When the robot's shoulder overruns its travel, a steel pin runs along a curved groove, and this piece has to catch it. Measure from the shoulder axis and the groove's floor. The groove has a mean radius of 52 mm, is 15 mm wide and 15.5 mm deep, and ends in a half circle. The pin is 10 mm thick, sits at radius 53 mm and reaches to 0.5 mm above the floor. At first contact its centre lies 72° before the centre of that half circle. The moving arm passes 1 mm above the groove's mouth.

The pin brings 23.5 J and must stop within 22°, because the links meet after that. The piece must spring back and be ready again. Indoor use, dry. Two per robot, 400 a year.

The piece must absorb 23.5 J in a short arc and recover, so I use solid NBR rubber of 90 Shore A, cut from 15 mm sheet.

Rubber keeps its volume, so it needs room to bulge. I make it 11 mm wide, which leaves 2 mm on each side, and 15 mm thick, which leaves 0.5 mm on top. It then fills about 70 per cent of the groove, and the free 30 per cent of its 69° length gives a stroke of about 21°.

The volume is 62 × 11 × 15 mm plus the round end, or 11 cm³. At an estimated 2.4 J/cm³ it takes 26 J. That margin is small and needs a test.

The end towards the pin is flat and lies 5 mm from the pin's centre at first contact. The other end is round, touches the end of the groove, and is glued there.

The part in build123d (millimetres):

```python
"""Shoulder buffer."""

import math
from collections import namedtuple
from build123d import *

Stop = namedtuple("Stop", "radius angle pin long proud")
STOPS = {1: Stop(60.5, 82, 6, 26, 5), 2: Stop(53, 60, 10, 32, 15), 3: Stop(50, 250, 6, 32, 15), 5: Stop(32, 116, 5, 24, 10)}
Buffer = namedtuple("Buffer", "radius sweep wide thick groove")
BUFFER = {1: Buffer(61.5, 55, 10.5, 15, 12), 2: Buffer(52, 72, 11, 15, 15), 3: Buffer(49, 55, 6.5, 15, 9), 4: Buffer(40.5, 42, 5, 10, 7), 5: Buffer(32, 42, 5, 10, 7)}
HERE = Location()


def panel(length, width, corner=0, at=(0, 0)):
    with BuildSketch() as sketch:
        with Locations(at):
            RectangleRounded(length, width, corner) if corner else Rectangle(length, width)
    return sketch.sketch


def between(x0, x1, y0=-400, y1=400):
    return panel(x1 - x0, y1 - y0, at=((x0 + x1) / 2, (y0 + y1) / 2))


def pad(sketch, z0, z1, at=HERE, mode=Mode.ADD):
    extrude(at * Pos(0, 0, z0) * sketch, amount=z1 - z0, dir=Plane(at).z_dir, mode=mode)


def arc_slot(radius, start, end, width):
    with BuildSketch() as sketch:
        with BuildLine(mode=Mode.PRIVATE) as path:
            CenterArc((0, 0), radius, start, end - start)
        SlotArc(path.edge(), width)
    return sketch.sketch


j = 2
clear = STOPS[2].pin / 2

b = BUFFER[j]
with BuildPart() as piece:
    pad(arc_slot(b.radius, -10, b.sweep + math.degrees((b.groove - b.wide) / 2 / b.radius), b.wide) & between(0, 100, clear, 100), 0, b.thick)

result = piece.part
```
